- Spur wheel on the tail of a hypoid pinion in a robot's wrist. Two per robot, so 600 a year.
- It meshes with a motor gear of 21 teeth, module 0.8, 20° pressure angle, at 20.4 mm between centres.
- Distances from the rear face of the pinion's bearing: the motor gear's teeth lie from 10.5 to 18 mm, and a thin M10 nut bears at 17 mm.
- Seat: 12 mm shaft with a 4 mm key.
- The nut's pull must reach the bearing's inner ring, 15 mm bore and about 19 outside, and touch nothing else.
- Room: a 22 mm hexagon up to 9 mm from the bearing, then a 31 mm bore.
- Torque 1.4 N m at peak, reversing, at about 3,300 rpm, in grease.

The wheel is a gear and a clamping sleeve in one. Centre distance and motor gear give 2 × 20.4 / 0.8 − 21 = 30 teeth, 25.6 mm over the tips, which turn freely in the 31 mm bore.

The hub is 17 mm long, from nut to bearing. At 19 mm outside it presses on the inner ring alone and passes through the hexagon. Over the keyway 1.7 mm of wall remains.

The teeth are 6 mm wide, at the nut's end, inside the motor gear's 7.5 mm, so the whole face stays in mesh. They carry 1.4 / 0.012 = 117 N, about 117 / (6 × 0.8 × 0.36) = 68 MPa at the root. Strength is no concern; wear from constant reversing is, hence case-hardened 16MnCr5.

The blank is turned and its keyway broached. With tooth roots at 22 mm, the hob clears the hub.

CAD program (FreeCAD, mm):

```python
"""Pinion wheel. Its hub passes the nut's pull to the bearing's inner ring. The nut bears at z = 0, and the bearing's rear face lies at z = 17."""

import math
import FreeCAD as App
import Part
from FreeCAD import Vector

SPUR_MODULE, SPUR_TEETH, SPUR_FACE, SPUR_X = 0.8, (21, 30), 6, -102
PINION_FRONT = -55
PINION_SPAN = 30


def polar(r, angle):
    return r * math.cos(math.radians(angle)), r * math.sin(math.radians(angle))


def spur_teeth(module, teeth, low, high, backlash):
    """An involute wheel of 20 degrees with a tooth on +x."""
    pitch, pressure = module * teeth / 2, math.radians(20)
    base, root, tip = pitch * math.cos(pressure), pitch - 1.25 * module, pitch + module
    involute = lambda a: math.tan(a) - a
    half = lambda r: math.degrees((math.pi * module / 2 - backlash) / (2 * pitch) + involute(pressure) - involute(math.acos(min(base / r, 1))))
    start, edges = max(base, root), []
    for k in range(teeth):
        at = lambda r, side, k=k: Vector(*polar(r, 360 * k / teeth + side * half(r)), low)
        if start > root:
            edges.append(Part.makeLine(at(root, -1), at(start, -1)))
        edges.append(Part.Arc(at(start, -1), at(pitch, -1), at(tip, -1)).toShape())
        edges.append(Part.makeLine(at(tip, -1), at(tip, 1)))
        edges.append(Part.Arc(at(tip, 1), at(pitch, 1), at(start, 1)).toShape())
        if start > root:
            edges.append(Part.makeLine(at(start, 1), at(root, 1)))
        edges.append(Part.makeLine(at(root, 1), at(root, -1, k + 1)))
    return Part.Face(Part.Wire(edges)).extrude(Vector(0, 0, high - low))


def keyway(bore, width, low, high):
    """DIN 6885 keyway of a hub, toward +x."""
    return Part.makeBox(keyway_top(bore, width), width, high - low, Vector(0, -width / 2, low))


def keyway_top(bore, width):
    return bore / 2 + {3: 1.4, 4: 1.8, 5: 2.3, 6: 2.8, 8: 3.3}[width]


PINION_REAR = PINION_FRONT - PINION_SPAN
SPUR_BACKLASH, SPUR_HUBS, SPUR_L = 0.06, (14.4, 19), (16.5, PINION_REAR - SPUR_X)
WHEEL_BORE = 12
WHEEL_KEY_WIDTH = 4

wheel = spur_teeth(SPUR_MODULE, SPUR_TEETH[1], 0, SPUR_FACE, SPUR_BACKLASH)
wheel = wheel.fuse(Part.makeCylinder(SPUR_HUBS[1] / 2, SPUR_L[1])).removeSplitter()
wheel = wheel.cut(Part.makeCylinder(WHEEL_BORE / 2, SPUR_L[1]))
wheel = wheel.cut(keyway(WHEEL_BORE, WHEEL_KEY_WIDTH, 0, SPUR_L[1]))

result = wheel.removeSplitter()
Part.show(result)
```
